The brush roller of a robot vacuum has a core 130.7 mm long, built from two identical pieces set end to end. Design that piece, 65.35 mm long; we need 100,000 a year.

Four bristle strips wind round the core, 90 degrees apart, turning 110 degrees over its full length. They slide in from one end. Each strip's steel back is 2.4 mm wide at 7.2 mm from the axis and widens to 5.2 mm at 9.7 mm.

An end plug goes into each outer end. It has a shank 10 mm long, which tapers from 11.96 mm diameter at its root to 11.72 mm at 9.4 mm, and a rim of 20.4 mm inside diameter that closes over the core. Its four lugs, whose inner faces lie 9.27 mm from the axis, must turn the core from midway between the strips.

The roller turns at 1,030 rpm with 0.05 N m, and 0.15 N m in a jam. That torque crosses the middle joint. Hair and damp dust are normal.

What decides this piece is whether a mould can release a spiral channel. Over 65.35 mm the strips turn 55 degrees, or 27.5 to either side of the middle. I let the channel's walls spread by 29 degrees each, from 2.5 mm at the floor to 5.3 mm at the mouth. Four straight slides can then pull out. A core in one length would twist 55 degrees each way and lock them in.

The material is ABS, which cements well to itself and to the plugs. The bore is 12 mm at its mouth, where it leaves 1.2 mm under the channels, and narrows by 0.6 degrees a side for the mould's core. At 9.4 mm deep it is 11.80 mm, so it clears the plug's tapered shank by 0.08 mm. It stops 2 mm short of the inner end, where a wall forms the joint.

That wall carries two pegs of 2.6 mm and two holes of 2.7 mm, all 3.4 mm from the axis, placed so that the piece mates with its own twin. If the cement failed, 0.15 N m would put 11 N on each of the joint's four pegs, about 2 MPa in shear. Flats between the channels, 9.05 mm from the axis, take the plugs' lugs.

The part in FreeCAD (millimetres):

```python
"""Roller tube. One of two like halves, pegged and cemented end to end, with four spiral channels."""

import math
import FreeCAD as App
import Part
from FreeCAD import Vector

WALL = 2
DRAFT = 0.6
SIDES = (1, -1)  # pegs, holes
ROLLER_TWIST = 110
ROLLER_ROWS = 4
ROLLER_BORE, CHANNEL = 12, ((7.2, 1.25), (9.7, 2.65))  # the corners of a channel's floor and mouth; its walls spread by more than a half's twist to either side
CHANNEL_LAND = (9.5, 3.3)  # where the land beside a channel meets the flat
ROLLER_X = (-72, 58.7)


def discs(places, d, z0, z1):
    """Upright cylinders from z0 to z1."""
    return [Part.makeCylinder(d / 2, z1 - z0, Vector(x, y, z0)) for x, y in places]


def polar(radius, degrees):
    return radius * math.cos(math.radians(degrees)), radius * math.sin(math.radians(degrees))


ROLLER_L = ROLLER_X[1] - ROLLER_X[0]
ROLLER_LEAD = 360 * ROLLER_L / ROLLER_TWIST
HALF_L, HALF_TURN = ROLLER_L / 2, ROLLER_TWIST / 4  # a half of the tube, and how far it twists to either side of its middle
TUBE_PEGS, TUBE_HOLES = ([polar(3.4, HALF_TURN + e * 45 + turn) for turn in (0, 180)] for e in SIDES)


def twisted(section, length):
    """Sweep a wire up the Z axis, turning with a helix."""
    spine = Part.Wire(Part.makeLine(Vector(0, 0, 0), Vector(0, 0, length)))
    helix = Part.Wire(Part.makeHelix(ROLLER_LEAD, length, 1).Edges)
    sweep = Part.BRepOffsetAPI.MakePipeShell(spine)
    sweep.setAuxiliarySpine(helix, True, 0)
    sweep.add(section)
    sweep.build()
    sweep.makeSolid()
    return sweep.shape()


half = [*CHANNEL, CHANNEL_LAND]
row = [*[(x, -y) for x, y in reversed(half)], *half]
corners = []
for k in range(ROLLER_ROWS):
    turn = App.Rotation(Vector(0, 0, 1), 360 * k / ROLLER_ROWS - HALF_TURN)
    corners += [turn.multVec(Vector(x, y, 0)) for x, y in row]

tube = twisted(Part.makePolygon(corners + corners[:1]), HALF_L)
bore_l = HALF_L - WALL
bore = Part.makeCone(ROLLER_BORE / 2, ROLLER_BORE / 2 - bore_l * math.tan(math.radians(DRAFT)), bore_l)
tube = tube.cut(bore)
tube = tube.multiFuse(discs(TUBE_PEGS, 2.6, HALF_L, HALF_L + WALL))
for hole in discs(TUBE_HOLES, 2.7, HALF_L - WALL, HALF_L):
    tube = tube.cut(hole)

result = tube
Part.show(result)
```
